The floor of a water gate's drive head bridges two uprights and carries the lift screw's bearing block. Origin: the screw's axis, on the floor's upper face.

- Uprights: M6 threads at (±184, 27) and (±184, -17). The head must shift 0.7 mm to centre the screw.
- Bearing block: 56 mm nose through the floor, M6 from below at (±27, ±27). Thrust 2,800 N, up, when wound shut by hand.
- Cover: inside 417.6 × 137.6, needing 2 mm of play all round. Its gasket presses on an edge at height 31; M5 screws from below at (±92, ±54).
- Panel sockets, thread 16: (-150, 44), (-122, 44), (152, 44). Thread 10: (126, 53), (108, 53), (74, 53). Vent, thread 20: (-130, -42).
- Battery strap: M5 at (118, 37.5) and (118, -51.5). Clips and fuse: M4 at (-60, 54), (44, 54), (30, -50).
- Outdoors, over water; 200 a year.

Hand thrust sizes this part. The four block screws put 2,800 N into a span of 368 mm, so the bending moment is 1,400 N × 157 mm = 220 N m. A flat 3 mm plate, weakened by the nose's hole, would see about 1,900 MPa. With sides turned up to height 31 the stress falls to about 120 MPa at the rim, well inside 304's yield. The same rim is the edge that the gasket needs.

So it is a pan of 3 mm 304, laser-cut, with four bends and welded corners, 413.6 × 133.6 outside. That gives the cover its 2 mm.

The upright bolts pass through 7.5 mm holes, 0.75 mm of shift each way. The nose's hole is 56.4, so the block centres itself. Holes for strap, clips and fuse are sized for clinch nuts, 6.4 and 5.4 mm. Those too near a bend are drilled after bending, so that they stay round.

The part in CadQuery (millimetres):

```python
"""Tray."""

import cadquery as cq

PLATE, PLATE_R = 3, 4  # sheet thickness, inside radius of the bends
SKIN = 1.2
CLEAR = {3: 3.2, 4: 4.5, 5: 5.5, 6: 6.6, 8: 9}  # clearance holes
CLINCH_HOLE = {4: 5.4, 5: 6.4, 6: 8.75}
FRAME_W = 400
BOARD_T = 15  # front of the uprights, from a line 50 in front of the screw's axis
UPRIGHT_W, UPRIGHT_D = 32, 80
UPRIGHT_Y = BOARD_T + UPRIGHT_D / 2
CAP_PLATE_PITCH = 44
COLLAR_D = 56
SCREW_Y = 50  # the lift screw's axis, from the same line; the tray itself is drawn round the axis
HEAD_L = 420
HEAD_D = 140
COVER_PLAY = 2  # round the tray
TRAY_X, TRAY_Y = HEAD_L / 2 - SKIN - COVER_PLAY, HEAD_D / 2 - SKIN - COVER_PLAY
TRAY_RIM, CORNER_GAP = 31, 1  # the sides carry the screw's thrust
PILLARS = [(x * 92, y * 54) for x in (-1, 1) for y in (-1, 1)]
TRAY_BOLTS = [(side * (FRAME_W - UPRIGHT_W) / 2, UPRIGHT_Y - SCREW_Y + way * CAP_PLATE_PITCH / 2) for side in (-1, 1) for way in (-1, 1)]
TRAY_BOLT_HOLE = 7.5  # M6, with play to centre the screw over the welded frame
VENT_D = 20
VENT_AT = (-130, -42)
INLETS = {"power": (12, (-150, 44)), "signal": (12, (-122, 44)), "panel": (12, (152, 44)), "probe": (8, (126, 53)), "open": (8, (108, 53)), "shut": (8, (74, 53))}
INLET = {12: (16, 1.5, 20, 4, 19, 9), 8: (10, 0.75, 13, 3, 15, 7)}  # panel thread and its pitch, flange across and high, tail, mating depth
LANE_Y, LANE_CLIPS = 42, (-60, 44)  # cable run along the back
BLOCK_PITCH = 54
BATTERY = (151, 65, 94)
BATTERY_AT = (118, -7)
STRAP_SCREW = 12
FUSE_AT, FUSE_BODY, FUSE_TAB = (54, -50), (36, 14, 26), 12
BUNDLE_D = 8
CLIP_REACH = 8
UP = (True, True, False)


def bent_section(plane, thickness, radius, half, rim):
    """A bent sheet's section: a channel, half its width over the walls, with its floor's top at 0."""
    inner = half - thickness
    flat = inner - radius
    return (
        cq.Workplane(plane)
        .moveTo(-half, rim)
        .lineTo(-half, radius)
        .tangentArcPoint((-flat, -thickness), relative=False)
        .lineTo(flat, -thickness)
        .tangentArcPoint((half, radius), relative=False)
        .lineTo(half, rim)
        .lineTo(inner, rim)
        .lineTo(inner, radius)
        .tangentArcPoint((flat, 0), relative=False)
        .lineTo(-flat, 0)
        .tangentArcPoint((-inner, radius), relative=False)
        .lineTo(-inner, rim)
        .close()
    )


def clip_screw(bundle):
    """From a cable clip's bore to its screw."""
    return bundle / 2 + CLIP_REACH


BLOCK_SCREWS = [(x * BLOCK_PITCH / 2, y * BLOCK_PITCH / 2) for x in (-1, 1) for y in (-1, 1)]
STRAP_SCREWS = [(BATTERY_AT[0], BATTERY_AT[1] + way * (BATTERY[1] / 2 + STRAP_SCREW)) for way in (-1, 1)]
FUSE_SCREW = (FUSE_AT[0] - FUSE_BODY[0] / 2 - FUSE_TAB / 2, FUSE_AT[1])
LANE_SCREWS = [(x, LANE_Y + clip_screw(BUNDLE_D)) for x in LANE_CLIPS]

x, y = TRAY_X - PLATE / 2, TRAY_Y - PLATE / 2
flat_x, flat_y = TRAY_X - PLATE - PLATE_R, TRAY_Y - PLATE - PLATE_R
tray = bent_section("YZ", PLATE, PLATE_R, TRAY_Y, TRAY_RIM).extrude(flat_x, both=True)
tray = tray.union(bent_section("XZ", PLATE, PLATE_R, TRAY_X, TRAY_RIM).extrude(flat_y, both=True))
# Above the bends the walls close to a gap of 1; the four corners and their bend reliefs are then welded shut and dressed level, which is left undrawn
walls = cq.Workplane("XY", origin=(0, 0, PLATE_R + 1))
wall_h = TRAY_RIM - PLATE_R - 1
tray = tray.union(walls.pushPoints([(0, -y), (0, y)]).box(2 * (TRAY_X - PLATE - CORNER_GAP), PLATE, wall_h, centered=UP))
tray = tray.union(walls.pushPoints([(-x, 0), (x, 0)]).box(PLATE, 2 * TRAY_Y, wall_h, centered=UP))
for d, places in ((COLLAR_D + 0.4, [(0, 0)]), (CLEAR[6], BLOCK_SCREWS), (TRAY_BOLT_HOLE, TRAY_BOLTS), (VENT_D + 0.2, [VENT_AT]), (CLEAR[5], PILLARS),
                  (CLINCH_HOLE[5], STRAP_SCREWS), (CLINCH_HOLE[4], [FUSE_SCREW, *LANE_SCREWS]), *[(INLET[size][0] + 0.2, [at]) for size, at in INLETS.values()]):
    tray = tray.cut(cq.Workplane("XY").pushPoints(places).circle(d / 2).extrude(-PLATE))

result = tray
```
